We need 3,000 a year of the part that closes the top of a pleated photoresist filter element, lets the feed down its middle and leads filtrate from its core sideways to the outlet, never mixing the two. From the element's axis and the level top ends of its HDPE sleeves, the neighbours are a dip tube (8 mm outside, 6 mm bore), a core (18.4 and 15 mm), pleats out to 38.3 mm, a 42 mm cage, and an HDPE cover with inlet on the axis, outlet 19 mm aside and a groove 2.5 mm wide, its roof 5.5 mm up once joined, centred 4.2 mm around the inlet and the inlet-outlet line. Feed and gas rise past it in the cover's 49 mm bore; it sees 2.5 mL/s, up to 0.34 MPa across it at 25 °C, and PGMEA, ethyl lactate or cyclohexanone; no glue or metal.

Without glue, every joint here has to be fused. HDPE suits the solvents and welds to the sleeves and cover, and injection moulding forms the dish and its channel walls in one piece.

The sleeves' ends are pressed into the molten face of a 2 mm disc. A 3 mm high rim locates the cage, while a pilot and a stub centre the core and dip tube.

On the back, a figure-of-eight wall rings the inlet and encloses a gallery to the outlet. Its 1.3 mm tongue carries 0.6 mm of extra height to melt. Below it, a 2.1 mm kerb keeps the flash in the groove.

A window opens the core to the gallery. The gallery's floor spans 6.3 mm, so its stress is about 0.75 × 0.34 × 6.3² / 2² = 2.5 MPa.

The disc is 44.6 mm across, which leaves about 2 mm around it for feed and gas, except at a lobe under the outlet.

The part in build123d (millimetres):

```python
"""Top cap: a dish with the gallery on its back.

Drawn upside down: z = 0 is the disc's back, the sleeves' top ends meet it at z = 2, and +Z points down into the element.
The outlet lies toward +X.
"""

from build123d import *

PORT_PITCH = 19
TRAP_W = 0.4
WELD_PLAY = 0.4
MELT = 0.6  # stock on the tongue, which welding presses into the traps beside it; the tongue is drawn before it melts
PASSAGE_D = 4.2
SEAM_R = 4.2
TONGUE_W = 1.3
TONGUE_H = 1.5
KERB_H = 2
CAGE_D = 42
CORE_D = 18.4
CORE_BORE = 15
DIP_BORE = 6
CAP_D, CAP_T, CAP_RIM, PILOT_H = 44.6, 2, 3, 2
KERB_W = TONGUE_W + 2 * TRAP_W
UP = (Align.CENTER, Align.CENTER, Align.MIN)


def half_section(*corners):
    """The section of a round piece, from (diameter, z) or (diameter, z, corner radius)."""
    with BuildSketch(Plane.XZ) as section:
        Polygon(*[(c[0] / 2, c[1]) for c in corners], align=None)
        for d, z, radius in (c for c in corners if len(c) == 3):
            fillet(section.vertices().sort_by_distance((d / 2, z, 0))[0], radius)
    return section.sketch


def gallery_outline(radius):
    with BuildSketch() as outline:
        with Locations((PORT_PITCH / 2, 0)):
            SlotCenterToCenter(PORT_PITCH, 2 * radius)
    return outline.sketch


def gallery_seam(width, height):
    """A drafted wall in a figure of eight, round the inlet and round the gallery."""
    outer, inner = SEAM_R + width / 2, SEAM_R - width / 2
    section = half_section((2 * inner, 0), (2 * outer, 0), (2 * outer - 0.1, height), (2 * inner + 0.1, height))
    with BuildPart() as seam:
        sweep(Pos(PORT_PITCH, 0) * section, gallery_outline(SEAM_R).wire())
        revolve(section)
    return seam.part


def make_bottom_cap():
    """A dish with a rim round the cage, a pilot in the core and a stub in the dip tube."""
    rim, pilot, stub = CAGE_D + WELD_PLAY, CORE_BORE - WELD_PLAY, DIP_BORE - 0.1
    with BuildPart() as cap:
        revolve(half_section((PASSAGE_D - 0.1, 0), (CAP_D, 0, 0.8), (CAP_D + 0.15, CAP_T + CAP_RIM), (rim + 0.1, CAP_T + CAP_RIM), (rim, CAP_T),
                             (stub, CAP_T), (stub - 0.1, CAP_T + PILOT_H), (PASSAGE_D, CAP_T + PILOT_H)))
        revolve(half_section((pilot - 3, CAP_T), (pilot, CAP_T), (pilot - 0.2, CAP_T + PILOT_H), (pilot - 2.4, CAP_T + PILOT_H)))
    return cap.part


kerb_r = SEAM_R + KERB_W / 2
with BuildPart() as cap:
    extrude(gallery_outline(kerb_r), CAP_T + CAP_RIM, taper=-0.6)  # the gallery's floor reaches past the rim
    Cylinder(CAGE_D / 2 + WELD_PLAY, CAP_T + CAP_RIM, align=UP, mode=Mode.SUBTRACT)
    add(make_bottom_cap())
    add([gallery_seam(KERB_W, -KERB_H), gallery_seam(TONGUE_W, -KERB_H - TONGUE_H - MELT)])
    with BuildSketch():  # window from the core into the gallery
        Circle(CORE_BORE / 2)
        Circle(kerb_r, mode=Mode.SUBTRACT)
        Rectangle(CORE_D, 2 * SEAM_R - KERB_W, align=(Align.MIN, Align.CENTER), mode=Mode.INTERSECT)
    extrude(amount=CAP_T + PILOT_H, mode=Mode.SUBTRACT)

result = cap.part
```
